The slewing ring of our grapple needs a flat seat on top of the welded frame. Two equal pieces make up the full circle, 600 a year.

Datum: slewing axis and the frame plate's top face. The plate is 9.5 mm thick and will not be flat after welding.

The ring's inner race stands on the seat. Its underside reaches from 224 to 272 mm in diameter and wants a face flat within 0.1 mm. M10 screws come up through plate and seat on radius 121, at -45, -22.5, 0, 22.5, 45 and 90 degrees, and again half a turn on. An 8 mm dowel sits at 11.25 degrees in each half. The frame's side plates lie under the places left out.

Screw heads under the outer race sweep over the plate, 4 mm above the inner race's underside. Keep at least 13 mm below them for mud. The joint takes 2.5 kN m of tipping and 650 N m of twist.

Facing the whole frame plate would thin it unevenly, so only a raised ring is machined. It is 11 mm high when finished, which puts the passing screw heads 15 mm above the plate.

Each piece is a half ring, 272 mm outside and 220 mm inside, so it covers the whole underside of the race. Half rings nest inside each other on the sheet, where full rings would waste their middles. They are laser-cut from thicker S355 plate, welded on, and then milled as one face to 0.1 mm.

The joint between the halves falls at one of the places without a screw, 22.5 degrees from the nearest ones, so no hole is split. The 11 mm screw holes and the dowel hole are drilled after welding, through seat and plate together, and the dowel hole is then reamed to 8.03 mm. The screw holes leave 5.5 mm of steel on the inner side and 9.5 mm on the outer.

The part in CadQuery (millimetres):

```python
"""Ring seat: one half, from the frame plate's top face up. It is drawn with its joint at 0 degrees; turned by SEAT_JOINT, it lies at the frame's angles."""

from math import cos, radians, sin
import cadquery as cq

CLEAR = {6: 6.6, 8: 9, 10: 11, 12: 13.5, 14: 15.5}
DOWEL_SLIP = 0.03


def polar(r, angle, centre=(0, 0)):
    return centre[0] + r * cos(radians(angle)), centre[1] + r * sin(radians(angle))


SEAT_D, SEAT_BORE, SEAT_T, SEAT_JOINT = 272, 220, 11, -67.5  # the slewing ring's seat: two halves that nest on the plate, faced as one in the welded frame
INNER_R = 121
INNER_BOLT_ANGLES, DOWEL_ANGLE, DOWEL_D = (-45, -22.5, 0, 22.5, 45, 90), 11.25, 8  # in each half, at the frame's angles; the frame's side plates lie under 67.5 and 112.5 degrees
SEAT_BOLTS, SEAT_DOWELS = [polar(INNER_R, angle - SEAT_JOINT) for angle in INNER_BOLT_ANGLES], [polar(INNER_R, DOWEL_ANGLE - SEAT_JOINT)]

seat = (
    cq.Workplane("XY")
    .moveTo(SEAT_D / 2, 0)
    .threePointArc((0, SEAT_D / 2), (-SEAT_D / 2, 0))
    .lineTo(-SEAT_BORE / 2, 0)
    .threePointArc((0, SEAT_BORE / 2), (SEAT_BORE / 2, 0))
    .close()
    .extrude(SEAT_T)
    .faces(">Z")
    .workplane(origin=(0, 0, 0))
    .pushPoints(SEAT_BOLTS)
    .hole(CLEAR[10])
    .pushPoints(SEAT_DOWELS)
    .hole(DOWEL_D + DOWEL_SLIP)
)

result = seat
```
